- Closes the top of a high vacuum vessel and carries its refrigerator. 600 a year.
- Datum: centre of the upper face, z up, mm.
- Vessel wall: bore 200.16, outside 203.2, top edge at z -13; permanent, leak-tight joint.
- Refrigerator cylinder, from below: collar 62 outside, bore 57, top at z -6; also permanent.
- Drive head, on top: spigot 56.95 x 6, O-ring 56.8 x 2.62, M5 fasteners at (-52.5, ±24), (-30, ±46.5), (27, ±46.5). Helium at 2 MPa lifts it with 6.4 kN. Piston seals 57 across enter through the plate.
- Two ports at (-80, 0) and (0, 78): pilots 17.1, O-rings 17.2 x 1.78, four M4 screws each on 31, at 45 degrees.
- Vent tube 15.875 outside at (0, -88), a permanent joint.
- Air above, 1e-9 mbar below. No screw hole may reach the vacuum.

The plate is welded in three places and faces high vacuum, so it is 304 stainless. Nearly every fit is round, so it is turned from a disc, then drilled and tapped.

- Thickness is 15 mm. The M5 core holes go 10.9 deep and the M4 ones 10.6, both drawn with flat ends. The point of a 118-degree drill goes up to 1.3 deeper, which leaves at least 2.8 mm of solid metal above the vacuum.
- A step 199.96 across and 2 high enters the vessel wall and centres it. The 13 mm rim above is flush with the wall's outside for the weld.
- The collar's bore is 62.05, cut 9 deep from below, so the collar stops at z -6.
- The head's O-ring lies in a counterbore 63.8 across and 2 deep, which squeezes it 24%. The port counterbores, 22 x 1.4, squeeze theirs 21%.
- Below the head's O-ring a cone narrows from 58 to 57 over 1.5 mm and closes the piston seals as they enter.
- The vent tube gets a plain 16 mm hole.

CAD program (build123d, mm):

```python
"""Base plate."""

from math import cos, radians, sin
from build123d import *

M4 = (4, 0.7)
M5 = (5, 0.8)
TAP_DEPTH = 8.5
SNUG = 0.05
SLIP = 0.1
EDGE = 0.5
O010, O012, O013, O014, O017, O020, O031, O044 = [(bore, 1.78) for bore in (6.1, 9.3, 10.8, 12.4, 17.2, 22, 44.2, 95)]
O111, O120, O129, O136, O139, O140, O148, O172 = [(bore, 2.62) for bore in (10.8, 25.1, 39.3, 50.5, 55.2, 56.8, 69.5, 209.2)]
ROOM = {1: (1.5, 0.8), 1.78: (2.4, 1.4), 2.62: (3.5, 2)}
CAN_D = 203.2
CAN_T = 1.52
CAN_BORE = CAN_D - 2 * CAN_T
Z_BASE, BASE_T, BASE_RIM = 359, 15, 13
SENSOR_AT, ROUGH_AT = (-80, 0), (0, 78)
PORT_PCD = 31
PORT_HOLE = 17.2
Y_RELIEF = -88
ELBOW_D = 15.875
BORE_1 = 57
COLLAR = (62, 16)
Z_WARM = 353
MOUTH_1 = (58, 1.5)
HEAD_SCREWS = [(x, side * y) for x, y in ((-52.5, 24), (-30, 46.5)) for side in (-1, 1)]
HEAD_BOLTS = [(27, -46.5), (27, 46.5)]


def polar(radius, angle):
    return radius * cos(radians(angle)), radius * sin(radians(angle))


def circle(pcd, count, start=0, at=(0, 0)):
    """Places on a bolt circle."""
    return [(at[0] + x, at[1] + y) for x, y in (polar(pcd / 2, start + 360 * k / count) for k in range(count))]


CENTRE = [(0, 0)]
PORT_HOLES = circle(PORT_PCD, 4, 45)
PORT_SCREWS = [(x + u, y + v) for x, y in (SENSOR_AT, ROUGH_AT) for u, v in PORT_HOLES]


def turned(*steps, z=0, mode=Mode.ADD):
    """Round steps along +z, each (diameter, length) or a cone (diameter, end diameter, length)."""
    points = [(0, z)]
    for *diameters, length in steps:
        points += [(diameters[0] / 2, z), (diameters[-1] / 2, z + length)]
        z += length
    with BuildSketch(Plane.XZ) as half:
        Polygon(*dict.fromkeys(points), (0, z), align=None)
    revolve(half.sketch, Axis.Z, mode=mode)


def led_out(d, length, edge=EDGE):
    """A step that ends in a chamfer."""
    return (d, length - edge), (d, d - 2 * edge, edge)


def holes(face, places, *steps):
    """Stepped holes into a face, each step (diameter, depth from the face)."""
    with Locations(*[face.location * Pos(*place) for place in places]):
        for d, depth in steps:
            Cylinder(d / 2, depth, align=(Align.CENTER, Align.CENTER, Align.MAX), mode=Mode.SUBTRACT)


def tapped(thread, depth):
    """The steps of a tapped hole: the thread, and the core hole three pitches deeper."""
    d, pitch = thread
    return (d, depth), (round(d - pitch, 1), depth + 3 * pitch)


def seat(ring):
    """The counterbore in which an O-ring lies round a spigot."""
    width, depth = ROOM[ring[1]]
    return ring[0] + 2 * width, depth


def funnels(z, places, bore, mouth, length):
    """Lead-in cones that narrow from z down to a bore."""
    with Locations(*[(x, y, z) for x, y in places]):
        Cone(bore / 2, mouth / 2, length, align=(Align.CENTER, Align.CENTER, Align.MAX), mode=Mode.SUBTRACT)


def top(z):
    return Plane.XY.offset(z)


def under(z):
    """A face that looks down: its y runs against the piece's."""
    return Plane((0, 0, z), (1, 0, 0), (0, 0, -1))


with BuildPart() as p:
    turned((CAN_BORE - 2 * SLIP, BASE_T - BASE_RIM), *led_out(CAN_D, BASE_RIM), z=-BASE_T)
    holes(top(0), CENTRE, (BORE_1, BASE_T), seat(O140))
    funnels(-seat(O140)[1], CENTRE, BORE_1, *MOUTH_1)
    holes(under(-BASE_T), CENTRE, (COLLAR[0] + SNUG, Z_WARM - Z_BASE + BASE_T))
    holes(top(0), [(0, Y_RELIEF)], (round(ELBOW_D), BASE_T))
    holes(top(0), [SENSOR_AT, ROUGH_AT], (PORT_HOLE, BASE_T), seat(O017))
    holes(top(0), PORT_SCREWS, *tapped(M4, TAP_DEPTH))
    holes(top(0), HEAD_SCREWS + HEAD_BOLTS, *tapped(M5, TAP_DEPTH))

result = p.part
```
